Two of these form a fork that hangs a small air cylinder from an elbow joint. Both should be the same piece.

Datum: the pivot axis and the inner face. On that face a 14 mm spacer presses round the pivot. A 7.9 mm sleeve with an M6 thread stands 2.5 mm proud of it, and an M6 cap screw from outside pulls the joint together with 8.3 kN. Below, a block 20 mm wide touches the inner face from 25 to 35 mm under the axis. It has two M4 threads 30 mm under the axis, 5 mm each side of the centreline, 7.2 mm deep.

The cylinder pushes with 155 N, 45 mm under the axis, shared by the pair. Screw heads must not stand out. The robot carries this, so keep it light. 480 a year.

The M6 head, the metal below it and the sleeve's seat settle the thickness. Sinking the head takes 6.5 mm and the seat 3 mm, and I leave 2.5 mm between them, so 12 mm in all. Round the edge of the 8 mm seat the pull shears π × 8 × 2.5 = 63 mm², or 132 MPa at most, which 6061-T6 takes: it yields in shear at about 0.58 × 276 = 160 MPa.

The seat is 0.5 mm deeper than the sleeve's end, so the screw squeezes the spacer and not the sleeve.

The plate is 20 mm wide, to match the block, and runs from 12 mm above the axis to 36 mm below. Two M4 screws 10 mm apart stop the block from turning. At 155 × 15 / 4 / 5 = 116 N each, that load is small.

Between the joints a pocket 9 mm deep leaves a 3 mm skin and 2.5 mm ribs. It starts 8 mm below the axis, clear of the spacer. I mill the piece and anodise it black.

The model, in OpenSCAD:

```openscad
// Cheek.

$fn = 96;
eps = 0.01;

EDGE = 0.5;        // chamfers on milled edges
SMALL_EDGE = 0.3;  // chamfers on turned edges
POCKET_R = 3.5;    // corners of the lightening pockets
CLEARANCE = [[3, 3.4], [4, 4.5], [5, 5.5], [6, 6.6]];
COUNTERBORE = [[3, 6], [4, 7.5], [5, 9], [6, 11]];
SUNK = [[3, 3.2], [4, 4.4], [5, 5.2], [6, 6.5]];  // depth at which a cap head lies flush
PIVOT_D = 8;
PIVOT_SEAT = 3;
PIVOT_SCREW = 6;
CHEEK_W = 20;
CHEEK_T = 12;
CHEEK_TOP = 12;
CHEEK_FOOT = 36;
CHEEK_R = 6;
CHEEK_FOOT_R = 1.5;
CHEEK_POCKET = [15, 16];
CHEEK_POCKET_AT = -16;
CHEEK_POCKET_DEPTH = 9;
LUG_SCREW_PITCH = 10;
LUG_SCREW = 4;
LUG_SCREW_SUNK = 6;
BODY_H = 20;
BODY_DROP = 45;
LUG_H = 10;
LUG_SCREW_Z = (BODY_H + LUG_H) / 2;

module outline(inset = 0) {
    hull()
        for (side = [-1, 1]) {
            translate([side * (CHEEK_W / 2 - CHEEK_R), CHEEK_TOP - CHEEK_R])
                circle(r = CHEEK_R - inset);
            translate([side * (CHEEK_W / 2 - CHEEK_FOOT_R), CHEEK_FOOT_R - CHEEK_FOOT])
                circle(r = CHEEK_FOOT_R - inset);
        }
}

// The outline as a plate, chamfered around its top face.
module blank() {
    hull() {
        linear_extrude(CHEEK_T - EDGE)
            outline();
        translate([0, 0, CHEEK_T - eps])
            linear_extrude(eps)
                outline(EDGE);
    }
}

// Through hole for a cap screw, with its head sunk into the top face.
module screw_hole(size, sunk) {
    translate([0, 0, -eps])
        cylinder(d = lookup(size, CLEARANCE), h = CHEEK_T + 2 * eps);
    translate([0, 0, CHEEK_T - sunk])
        cylinder(d = lookup(size, COUNTERBORE), h = sunk + eps);
}

// Seat of the pivot sleeve, chamfered at its mouth.
module pivot_seat() {
    translate([0, 0, -eps]) {
        cylinder(d = PIVOT_D, h = PIVOT_SEAT + eps);
        cylinder(r1 = PIVOT_D / 2 + SMALL_EDGE + eps, r2 = PIVOT_D / 2, h = SMALL_EDGE + eps);
    }
}

module pocket() {
    translate([0, CHEEK_POCKET_AT, -eps])
        linear_extrude(CHEEK_POCKET_DEPTH + eps)
            offset(r = POCKET_R)
                square([CHEEK_POCKET[0] - 2 * POCKET_R, CHEEK_POCKET[1] - 2 * POCKET_R], center = true);
}

difference() {
    blank();
    screw_hole(PIVOT_SCREW, lookup(PIVOT_SCREW, SUNK));
    for (side = [-1, 1])
        translate([side * LUG_SCREW_PITCH / 2, LUG_SCREW_Z - BODY_DROP, 0])
            screw_hole(LUG_SCREW, LUG_SCREW_SUNK);
    pivot_seat();
    pocket();
}
```
